Each driven wheel of a guide robot has a fixed shaft that lies in a slot in an aluminium arm. The slot is open at the bottom. This piece closes it and grips the shaft. We need 6,000 a year.

From the shaft's axis, at the middle of the arm:
- The shaft is 15 mm thick, with a lower flat 6 mm below the axis and 9 mm wide.
- The arm is 25 mm wide along the shaft. Its underside is 5.8 mm below the axis.
- Two M5 threads in that underside, 15 mm ahead of and behind the axis, 15 mm deep.
- The wheel's hub turns 14.5 mm outboard of the arm's middle.
- Below, 30 mm from the axis is free.

The motor twists the shaft with up to 6 N m, both ways. The wheel, 33.5 mm outboard, may carry 255 N. The grip must not work loose. Indoor floors, damp mopping.

Twist and wheel load both try to prise the shaft out of its slot. The twist gives 6,000 / 9 = 670 N at the edge of the flat. The wheel gives 255 × 21 / 25 = 210 N at the arm's inner end. I tighten the two M5 screws to about 3 kN each, so the joint stays closed with a good margin.

That preload sizes the plate. Each screw pulls 12.75 mm from the middle of its half of the flat, so the plate bends with 38 N m. On a 25 × 8 mm section that is 143 MPa, against 235 for S235. A 5 mm plate would reach 370 and yield.

The arm's face stands 0.2 mm higher than the shaft's flat, so the clamp bears on the shaft alone. It is a plain rectangle, 25 × 46 mm, as wide as the arm and 2 mm clear of the hub. It is laser-cut, its two 5.5 mm holes are drilled in a jig, and it is tumbled and zinc-plated.

The part in FreeCAD (millimetres):

```python
"""Axle clamp: x runs along the shaft and z points up. The origin is the middle of its underside, 14 mm below the shaft's axis; its top bears on the flat."""

import FreeCAD as App
import Part
from FreeCAD import Vector

SIDES = (-1, 1)
CLEAR = {2: 2.4, 3: 3.4, 4: 4.5, 5: 5.5, 6: 6.6, 8: 8.5}  # clearance holes
ARM_W = 25
CLAMP_T = 8
CLAMP_SCREW_Y = 15


def holes(shape, points, d):
    return shape.cut([Part.makeCylinder(d / 2, CLAMP_T, Vector(x, y, 0)) for x, y in points])


length = 2 * CLAMP_SCREW_Y + 16
clamp = Part.makeBox(ARM_W, length, CLAMP_T, Vector(-ARM_W / 2, -length / 2, 0))
corners = [
    e
    for e in clamp.Edges
    if e.BoundBox.ZLength > CLAMP_T / 2
]
clamp = clamp.makeFillet(3, corners)
clamp = holes(clamp, [(0, s * CLAMP_SCREW_Y) for s in SIDES], CLEAR[5])

result = clamp
Part.show(result)
```
